- Lower half of a drone's slide-in battery case, with the catch that holds the 45 g pack in flight. A thumb releases it, without tools.
- Datum: z from the ground, y rearward from the rotors' midpoint.
- Bay: deck at z 29.5, 1 mm thick; guides 28.7 mm apart at z 36. A deck opening 11.4 mm wide ends at y 64.95. Rails at z 42.7, 0.1 mm above the closed case, keep it down.
- Lid: meets it at z 36, 28.4 mm wide, and carries the wall between cell and charger on up to its roof. An end cap 1.2 mm thick closes the tail from y 68.6; the catch passes it through a window 11.2 mm wide, from z 29.3 to 32.8.
- Contents: cell 25 x 68 x 10 with its rear at y 51; connector 10 wide, 7 high, centred at z 36, front at y -27, with a flange 14 wide that takes the plugging force; charger board 23 x 14 x 1, underside z 33.7, holes 1.9 mm at (±9, 61.4).
- The charger gets warm; the cell shouldn't.
- 100,000 a year, pulled out daily.

Daily use makes the catch the critical feature. I free a tongue from the floor with two slots: 10.4 mm wide, 1.4 thick, 12 mm from root to barb. The barb hangs 0.8 mm into the deck's opening, so each insertion strains the root by 1.5 x 1.4 x 0.8 / 12² = 1.2 %, which ABS takes repeatedly. Square slot ends would raise that strain just where the tongue bends, and daily use could start a crack there, so both slots end in a 0.5 mm radius. The tongue runs on to y 71 as a thumb tab, and the barb's front is ramped so the pack clicks in.

The rest is a shallow injection-moulded box with 1 mm walls, parted at the lid's seam. ABS also welds to a lid and cap of the same plastic. Flat edges would melt unevenly in the ultrasonic weld, so ridges about 0.3 mm high run along the rim under the lid and down each side wall's edge at the cap; across the floor's edge one would catch in the mould. The rim's ridge is 0.05 mm wide at its tip and 0.4 at its foot, and melts to a film of 0.3 x (0.05 + 0.4) / 2 = 0.07 mm on the 1 mm rim. That would use up most of the rails' 0.1 mm, so the rim lies 0.07 mm below the seam, and the feet of the lid's tongues stop the lid at z 36. At the cap the film only adds about 0.1 mm to the length.

Ribs behind the connector's flange take the plugging force, which would otherwise push on the soft cell. A wall 0.9 mm thick separates cell and charger. The charger board sits on two posts with pins through its holes, and four tongues along the sides locate the lid for welding.

The model, in build123d:

```python
"""Battery tray."""

from functools import cache
from math import radians, tan
from build123d import *

THICK_WALL = 1.2
RIB = 0.9  # at its tip
DRAFT = 0.6
SHUT_OFF = 3  # lean of faces where one mould half shuts on the other
CLEAR = 1.9
PLAY = 0.1  # a side, where a piece drops into a moulded seat
SEAM = 29.5
BOARD_T = 1
PACK_X = 14.2
PACK_FRONT = -27
PACK_LOW = SEAM + 0.1
PACK_SEAM = 36
PACK_WALL = 1
WELD_RIDGE, WELD_FILM = 0.3, 0.07  # height of the ridge on the rim, and of the film that it melts to
PACK_END = 69.8
CELL_REAR = 51
LATCH_W = 10.4
LATCH_T = 1.4
LATCH_ROOT = 52.5
LATCH_BARB = 64.5
LATCH_HOOK = 0.9
LATCH_END = 71
PLUG_W = 10
SOCKET_H = 7
CHARGER_Y = 61.4
CHARGER_Z = 33.7
CHARGER_PINS = [(9, 0), (-9, 0)]
PARTITION_X = 10.4
PACK_REAR = PACK_END - THICK_WALL


def post(d, tip, root, draft=DRAFT):
    """A round boss or core, d across at the height tip and growing toward the height root."""
    plane = Plane((0, 0, tip), z_dir=(0, 0, root - tip))
    if not draft:
        return Solid.make_cylinder(d / 2, abs(root - tip), plane)
    return Solid.make_cone(d / 2, d / 2 + abs(root - tip) * tan(radians(draft)), abs(root - tip), plane)


def rib(x0, x1, y0, y1, tip, root, draft=DRAFT, corner=0):
    """A rib or pocket with these sides at the height tip, growing toward the height root."""
    with BuildPart() as block:
        for z, grow in ((tip, 0), (root, abs(root - tip) * tan(radians(draft)))):
            with BuildSketch(Plane.XY.offset(z)), Locations(((x0 + x1) / 2, (y0 + y1) / 2)):
                if corner:
                    RectangleRounded(abs(x1 - x0) + 2 * grow, abs(y1 - y0) + 2 * grow, corner + grow)
                else:
                    Rectangle(abs(x1 - x0) + 2 * grow, abs(y1 - y0) + 2 * grow)
        loft(ruled=True)
    return block.part


def socket_notch(face):
    """The socket's way through the front of a half of the case."""
    deep = SOCKET_H / 2 + PLAY
    return rib(-PLUG_W / 2 - PLAY, PLUG_W / 2 + PLAY, PACK_FRONT - 1, PACK_FRONT + 2, PACK_SEAM + (deep if face > PACK_SEAM else -deep), PACK_SEAM, SHUT_OFF)


def case_half(face):
    """A shallow box from the pack's seam to the height face, open at the tail."""
    floor = face + (PACK_WALL if face < PACK_SEAM else -PACK_WALL)
    with BuildPart() as half:
        add(rib(-PACK_X, PACK_X, PACK_FRONT, PACK_REAR + 5, PACK_SEAM, face, -DRAFT, 2))
        chamfer(half.edges().filter_by_position(Axis.Z, face - 0.01, face + 0.01), 0.5)
        add(rib(PACK_WALL - PACK_X, PACK_X - PACK_WALL, PACK_FRONT + PACK_WALL, PACK_REAR + 8, PACK_SEAM, floor, -DRAFT, 1), mode=Mode.SUBTRACT)
        split(bisect_by=Plane.ZX.offset(PACK_REAR), keep=Keep.BOTTOM)
        add(socket_notch(face), mode=Mode.SUBTRACT)
        add(rib(-PARTITION_X, PARTITION_X, CELL_REAR + 0.4, CELL_REAR + 0.4 + RIB, PACK_SEAM + (0.1 if face > PACK_SEAM else -0.1), floor))
    return half.part


CHARGER_POSTS = [(x, CHARGER_Y + y) for x, y in CHARGER_PINS]


@cache
def make_battery_tray():
    floor, rim = PACK_LOW + PACK_WALL, PACK_SEAM - WELD_FILM
    with BuildPart() as tray:
        add(case_half(PACK_LOW))
        split(bisect_by=Plane.XY.offset(rim), keep=Keep.BOTTOM)  # room for the weld's film; the feet of the lid's tongues still reach the seam
        with BuildSketch(Plane.XY.offset(PACK_LOW)), Locations(*[(s * (LATCH_W + 1) / 2, (LATCH_ROOT + LATCH_END) / 2) for s in (1, -1)]):
            SlotOverall(LATCH_END - LATCH_ROOT, 1, rotation=90)  # frees the latch; the round end spares its root
        extrude(amount=PACK_WALL, mode=Mode.SUBTRACT)
        with BuildSketch(Plane.YZ):  # barb with its lead-in, and the thumb tab
            Polygon((LATCH_BARB - 2.6, PACK_LOW), (LATCH_BARB - 0.5, PACK_LOW - LATCH_HOOK), (LATCH_BARB, PACK_LOW - LATCH_HOOK), (LATCH_BARB, PACK_LOW),
                    (LATCH_END, PACK_LOW), (LATCH_END, PACK_LOW + LATCH_T), (LATCH_ROOT - 0.5, PACK_LOW + LATCH_T), (LATCH_ROOT - 0.5, PACK_LOW), align=None)
        extrude(amount=LATCH_W / 2, both=True)
        with Locations(*CHARGER_POSTS):
            add(post(2.8, CHARGER_Z, floor))
            add(post(CLEAR - 0.25, CHARGER_Z + BOARD_T + 1.2, CHARGER_Z, 1.5))
        for s in (1, -1):
            behind = PACK_FRONT + PACK_WALL + 1.3
            add(rib(s * (PLUG_W / 2 + 0.3), s * (PACK_X - 0.6), behind, behind + RIB, PACK_SEAM, floor))  # takes the push on the socket's flange off the cell
            for y in (PACK_FRONT + 5, CELL_REAR + 0.5):  # tongues that locate the lid
                add(rib(s * (PACK_X - PACK_WALL - 0.05 - RIB), s * (PACK_X - PACK_WALL - 0.05), y, y + 2, PACK_SEAM + 1.5, PACK_SEAM))
                add(rib(s * (PACK_X - PACK_WALL - 0.07 - RIB), s * (PACK_X - 0.6), y - 0.02, y + 2.02, PACK_SEAM, floor))
        x, y, half = PACK_X - PACK_WALL / 2, PACK_FRONT + PACK_WALL / 2, 0.025
        for s in (1, -1):  # ridges that melt in the weld: two on the rim under the lid, one on the side wall's edge at the cap
            add(rib(s * x - half, s * x + half, PACK_FRONT + 2, PACK_REAR - 0.3, rim + WELD_RIDGE, rim, 30))
            add(rib(s * (PLUG_W / 2 + 0.6), s * (PACK_X - 2.2), y - half, y + half, rim + WELD_RIDGE, rim, 30))
            add(Pos(s * x, PACK_REAR - 0.1) * Rot(0, 0, 45) * rib(-0.26, 0.26, -0.26, 0.26, floor, rim))
    return tray.part


result = make_battery_tray()
```
